Two tool arms slide out sideways from a crop machine, one to each side. This part guides the front slide of both.

- Each slide is a steel tube 50 mm wide and 30 mm high, entering from its own end. It moves 203 mm, and 179 mm then remains inside.
- The guide's ends are 387 mm either side of the machine's middle, where other parts are fitted. Its top is at 620 mm height; the arms pass 3 mm above. Two 35 mm square tubes of the frame, the ties, are welded to its back, 97.5 mm either side of the middle. Two 22 mm round stays, which rise to its back from below, are welded on 160 mm either side. Ties and stays carry it.
- 352 mm from the middle, a screw below pushes a loose steel pad, 36 mm across and 5 mm thick, up against each slide with 8 kN. The screw's thread is in a block welded under the guide, on which the pad lies when the screw is slack. The pad must not wander.
- At full reach an arm presses down on the mouth with up to 3.7 kN, partly balanced by the slide's inner end, which pushes up.
- The slides are greased; dust and rain reach the mouths.
- 20 a year.

Both slides lie on one line, so a single tube 774 mm long can guide them and needs no alignment between left and right. I take S355 rectangular tube, 60 × 40 × 4 mm. Its inside is 52 × 32 mm, which leaves 2 mm of play for the tubes' tolerances and weld seams. The clamps take that play out.

With 3.7 kN at the mouth, the tube bends with about 0.66 kNm at the slide's inner end, 179 mm inside. The bending grows from there toward the stays and ties, because the inner end pushes up with less than 3.7 kN. Without that push and the stays' help it would be 3.7 kN × 272 mm, or 1.0 kNm, at the ties' outer edge. The tube's section modulus, with its rounded corners, is 8400 mm³, so the stress stays below 120 MPa, about a third of the steel's yield strength.

The floor has a 37 mm hole at each end, 35 mm from the mouth. The 36 mm pad lies in it, held sideways by the hole's edge and free to move up and down. Everything else stays plain. The tube is sawn and drilled, and its inside is left unpainted because paint would scrape off and jam the slides.

The part in CadQuery (millimetres):

```python
"""Front sleeve.

It is drawn on end: z runs along the tube from one mouth, the machine's middle is at z = 387, and +x points down, to the floor with the pads' holes.
"""

import cadquery as cq

SLEEVE_X = 387
SLEEVE_H = 40
SLEEVE_W = 60
SLEEVE_WALL = 4
CLAMP_X = 352
PAD_HOLE = 37


def tube(length, w, h, wall, holes=()):
    """Hollow section along z. holes (z, d) pierce the +x wall."""
    bore = (
        cq.Workplane("XY")
        .rect(w - 2 * wall, h - 2 * wall)
        .extrude(length)
        .edges("|Z")
        .fillet(0.5 * wall)
    )
    part = (
        cq.Workplane("XY")
        .rect(w, h)
        .extrude(length)
        .edges("|Z")
        .fillet(1.5 * wall)
        .cut(bore)
    )
    for z, d in holes:
        part = part.cut(cq.Workplane("YZ", origin=(0, 0, z)).circle(d / 2).extrude(w / 2))
    return part


high = SLEEVE_H
holes = [(CLAMP_X, PAD_HOLE)]

result = tube(2 * SLEEVE_X, high, SLEEVE_W, SLEEVE_WALL, holes=[(SLEEVE_X + side * x, d) for side in (-1, 1) for x, d in holes])
```
